Each leg of a 7.5 kg drone hangs from the underside of the frame plate, below an arm. Design the piece between leg and plate.

Datum: plate underside, x outward along the arm.
- Four M3 screws come down through the plate at x = 0 and −50, y = ±15, and stand 6 mm out. They also clamp the arm.
- Two 3 mm dowels at x = 0 and −50, y = 0 must locate plate and arm clamps from this piece.
- Leg: 8 mm plate with a head 18 mm wide, centred at x = 0, its top 11 mm below the datum. It has 4.1 mm holes 22 and 37 mm below the datum and must be replaceable.
- Between x = −24 and +10, whatever reaches more than 6 mm down must pass a hull opening 18.2 mm wide.
- Hard landing: 500 N upward at the foot, x = +122.
- 240 a year.

500 N at 122 mm is 61 N m. Over the 50 mm between the screw pairs it pulls 1.2 kN on the inner pair, so the bracket must be a stiff beam between the two.

It has a 6 mm thick bar at each pair, matching the screws' reach, joined by a spine 16.2 mm wide. Left at 6 mm, the spine would see about 515 MPa beside the fork, above the yield of 7075. A rib makes it 11 mm deep there, about 150 MPa, and tapers out 35 mm inward, where the flat spine carries about 190.

The leg's head sits in an 8.2 mm slot and bears on its root. Cheeks 4 mm thick reach 43 mm down. One is drilled and the other tapped M4, so two screws release the leg. The fork is 16.2 mm wide and clears the hull.

The dowel holes are reamed to 2.98 mm for a press fit. It is milled from below, then from the top, with the leg's holes drilled in a jig.

The part in CadQuery (millimetres):

```python
"""Leg bracket. The plate's underside, the datum, is at z = LOWER_Z = 239; x is as in the brief."""

import cadquery as cq

ARM_Z = 256
M4 = 4
M3 = 3
DOWEL_SEAT = 2.98
CLAMP_W = 38
CLAMP_H = 15
CLAMP_BOLTS = 15
INNER_R = 78
ROOT_R = 128
PLATE_T = 2
LOWER_Z = ARM_Z - CLAMP_H - PLATE_T
LEG_T = 8
LEG_TOP = 228
LEG_HEAD_W = 18
LEG_BOLTS, LEG_BOLT_HOLE = [(ROOT_R, 217), (ROOT_R, 202)], 4.1
BRACKET_T, CHEEK_T, CHEEK_Z, CHEEK_PLAY, CHEEK_LEAD = 6, 4, 196, 0.2, 0.6
BRACKET_BAR, BRACKET_INSIDE, BRACKET_CORNER, BRACKET_RIB = 10, 6.5, 4, (35, 8)  # the rib's reach and the width of its tip
BRACKET_HALF = (LEG_T + CHEEK_PLAY) / 2 + CHEEK_T


def symmetric_prism(half, bottom):
    """The half outline and its mirror image in y, from the bottom up to the datum."""
    outline = half + [(x, -y) for x, y in reversed(half)]
    return cq.Workplane("XY", origin=(0, 0, bottom)).polyline(outline).close().extrude(LOWER_Z - bottom)


def bracket_plate():
    """Two bars on a spine: the bracket takes the screws of both clamps, which share the leg's moment."""
    inner, bar, wide = INNER_R - ROOT_R, BRACKET_BAR / 2, CLAMP_W / 2
    half = [(LEG_HEAD_W / 2, BRACKET_HALF + 2), (bar, wide), (-bar, wide), (-bar, BRACKET_HALF), (inner + bar, BRACKET_HALF), (inner + bar, wide), (inner - bar, wide)]
    return (
        symmetric_prism(half, LOWER_Z - BRACKET_T)
        .edges("|Z").filter(lambda e: abs(e.Center().y) > BRACKET_HALF + 1).fillet(BRACKET_CORNER)
        .edges("|Z").filter(lambda e: abs(e.Center().y) < BRACKET_HALF + 0.01).fillet(BRACKET_INSIDE)
    )


slot = LEG_T + CHEEK_PLAY
fork_half = [(LEG_HEAD_W / 2, BRACKET_HALF), (-LEG_HEAD_W / 2, BRACKET_HALF)]
rib_half = fork_half + [(-BRACKET_RIB[0], BRACKET_RIB[1] / 2)]

bracket = (
    bracket_plate()
    .union(symmetric_prism(rib_half, LEG_TOP))
    .union(symmetric_prism(fork_half, CHEEK_Z))
)

# the leg's head bears on the root of this slot
bracket = bracket.cut(
    cq.Workplane("XY", origin=(0, 0, CHEEK_Z)).rect(LEG_HEAD_W, slot).extrude(LEG_TOP - CHEEK_Z)
)
bracket = (
    bracket.faces("<Z").edges("|X")
    .filter(lambda e: abs(e.Center().y) < slot / 2 + 0.01)
    .chamfer(CHEEK_LEAD)
)

clamps = [0, INNER_R - ROOT_R]
top = cq.Workplane("XY", origin=(0, 0, LEG_TOP))
dowels = top.pushPoints([(x, 0) for x in clamps]).circle(DOWEL_SEAT / 2).extrude(LOWER_Z - LEG_TOP)
screws = (
    top.pushPoints([(x, y) for x in clamps for y in (-CLAMP_BOLTS, CLAMP_BOLTS)])
    .circle(M3 / 2)
    .extrude(LOWER_Z - LEG_TOP)
)
bracket = bracket.cut(dowels).cut(screws)

leg_bolts = cq.Workplane("XZ").pushPoints([(0, z) for _, z in LEG_BOLTS])
bracket = (
    bracket
    .cut(leg_bolts.circle(LEG_BOLT_HOLE / 2).extrude(BRACKET_HALF))
    .cut(leg_bolts.circle(M4 / 2).extrude(-BRACKET_HALF))
)

result = bracket
```
